Lower floor of a 900 g four-wheeled classroom robot. Datum: middle of the car, x to the left, y to the rear, mm.
- Tyres 67 × 26, centred at x ±64, y ±42, axles 12.5 above the deck's top.
- Four motor brackets on top, each with two M3 threads at x ±25.6, y ±57.75 and ±67.25. With the whole car on one wheel, that wheel loads its bracket with 8.8 N, 38 outboard.
- Six M3 pillars to an upper deck: x ±60, y −80, 0 and 80.
- Upright front panel, 1.6 thick, centred on y −100.2, with two tabs 8 wide at x ±24.
- Sensor board underneath: M3 screws at x ±20.5, y −75, on 0.5 washers. Solder joints and pegs along y −93.5, x ±15, stand up to 1.8 above the board. Its five-wire lead comes up near y −61.
- Leads and nuts above must be reachable from below.
- Dry indoor use; 2,000 a year.

Motors, pillars and line sensors bolt to this plate, so it needs many accurate holes and some stiffness at little cost. I choose 1.6 mm FR4, drilled and routed by a board shop.

The outline is 230 × 134 mm with 80 mm radii at nose and tail. Wheel notches start at x 49, 2 mm inside the tyres, and are 68 mm long, which leaves 2.9 mm before and behind the tyre at deck height.

A 64 × 96 mm window in the middle and one of 60 × 26 mm at the rear give access from below. Between them a 26 mm strip carries the rear brackets. With the car on one wheel, and less two screw holes, it bends at 6 × 334 / (19.6 × 1.6²) = 40 MPa, which is little for FR4.

The solder joints stand higher than the washers, so they get a 34 × 8 mm relief. The lead rises through an 18 × 8 mm slot. The panel's slots are 1.9 mm wide, for 0.3 mm of play.

The model, in CadQuery:

```python
"""Lower deck."""

import math

import cadquery as cq

PCB = 1.6  # decks, panel and circuit boards
M3_HOLE = 3.2
ROUTED_PLAY = 0.3  # round what stands in a routed slot or hole
TYRE_W = 26
AXLE_Y = 42
GEARBOX_X = 28.1
MOTOR_BOLT_BACK = 20.5
BRACKET_T = 5
BRACKET_SCREW_PITCH = 9.5
NOSE_Y, NOSE_R, WING_X = 115, 80, 67  # the tail mirrors the nose
NOTCH_X, NOTCH_L = 49, 68  # cut-outs for the wheels
DECK_PILLARS = [(x, y) for y in (-80, 0, 80) for x in (60, -60)]
PANEL_Y = -101
TAB_X, TAB_W = 24, 8
TRACKER_WAY, TRACKER_WAY_Y = (18, 8), -61
TRACKER_RELIEF = (34, 8)
MIDDLE_WINDOW, REAR_WINDOW, REAR_WINDOW_Y = (64, 96), (60, 26), 87  # in the lower deck, to reach leads, nuts and screws from below
WINDOW_CORNER = 6
TRACKER_Y = -84
TRACKER_HOLES = [(20.5, -9), (-20.5, -9)]
TRACKER_EYES = [(11.2 * k, 9.5) for k in (-1, 0, 1)]
CORNERS = [(side, end) for end in (-1, 1) for side in (1, -1)]  # front left, front right, rear left, rear right
BRACKET_X, BRACKET_Y = GEARBOX_X - BRACKET_T / 2, AXLE_Y + MOTOR_BOLT_BACK
BRACKET_SCREWS = [(side * BRACKET_X, end * BRACKET_Y + way * BRACKET_SCREW_PITCH / 2) for side, end in CORNERS for way in (-1, 1)]
TRACKER_SCREWS = [(x, TRACKER_Y - y) for x, y in TRACKER_HOLES]


def rounded_block(points, width, length, radius):
    """Blocks as thick as the deck, with rounded corners, centred on the points."""
    return cq.Workplane("XY").pushPoints(points).rect(width, length).extrude(PCB).edges("|Z").fillet(radius)


def deck_blank():
    """Round nose and tail, four wheel cut-outs, pillar holes and the slots for the panel's tabs."""
    wing_y = NOSE_Y - NOSE_R + math.sqrt(NOSE_R**2 - WING_X**2)
    notches = [(side * (NOTCH_X + TYRE_W), end * AXLE_Y) for side, end in CORNERS]
    return (
        cq.Workplane("XY")
        .moveTo(WING_X, -wing_y)
        .lineTo(WING_X, wing_y)
        .threePointArc((0, NOSE_Y), (-WING_X, wing_y))
        .lineTo(-WING_X, -wing_y)
        .threePointArc((0, -NOSE_Y), (WING_X, -wing_y))
        .close()
        .extrude(PCB)
        .cut(rounded_block(notches, 2 * TYRE_W, NOTCH_L, 3))
        .edges("|Z")
        .edges(">X or <X")
        .fillet(1)
        .pushPoints(DECK_PILLARS)
        .circle(M3_HOLE / 2)
        .cutBlind(PCB)
        .pushPoints([(TAB_X, PANEL_Y + PCB / 2), (-TAB_X, PANEL_Y + PCB / 2)])
        .slot2D(TAB_W + PCB + ROUTED_PLAY, PCB + ROUTED_PLAY)
        .cutBlind(PCB)
    )


deck = (
    deck_blank()
    .pushPoints(BRACKET_SCREWS + TRACKER_SCREWS)
    .circle(M3_HOLE / 2)
    .cutBlind(PCB)
    .pushPoints([(0, TRACKER_WAY_Y)])
    .slot2D(*TRACKER_WAY)
    .cutBlind(PCB)
    .cut(rounded_block([(0, TRACKER_Y - TRACKER_EYES[0][1])], *TRACKER_RELIEF, 1))
    .cut(rounded_block([(0, 0)], *MIDDLE_WINDOW, WINDOW_CORNER))
    .cut(rounded_block([(0, REAR_WINDOW_Y)], *REAR_WINDOW, WINDOW_CORNER))
)

result = deck
```
